- Shuts the rear end of a telescopic stick's outer box against dirt and stones.
- Datum: the box's square-cut rear face and its centre line.
- Box: 200 mm wide and 250 high outside; sides 10 mm thick, top and bottom 20 mm.
- Inside, a cylinder's eye turns on a cross pin and comes within 3 mm of the rear face.
- That pin can be drawn out sideways, so no access is needed from behind.
- Load: none from the cylinder, whose pin sits in the sides. Knocks from rubble when the arm folds.
- 20 a year.

With the cylinder's eye 3 mm from the rear face, a plate set into the box would touch it. The cover must lie outside, against the cut ends of the walls.

It is a flat S355 plate, 200 x 250 x 6 mm, laser-cut to the box's own outline and welded to its top and sides. Six millimetres is enough, because it carries no working load, and it still stands a knock from a stone without bulging the 3 mm to the eye. Being flush, it has no rim for rubble to catch. The corners are rounded by 3 mm.

I leave out a bolted hatch. The pin comes out from the side, so a hatch would only add screws to lose and a joint that lets dirt in.

The part in CadQuery (millimetres):

```python
"""Stick end. About the plate's middle, which lies on the box's centre line, 3 mm behind its rear face; x points forward into the box, z up."""

import cadquery as cq

STICK_WIDTH = 200
STICK_HEIGHT = 250


def make_stick_end():
    return cq.Workplane("XY").box(6, STICK_WIDTH, STICK_HEIGHT).edges("|X").fillet(3)


result = make_stick_end()
```
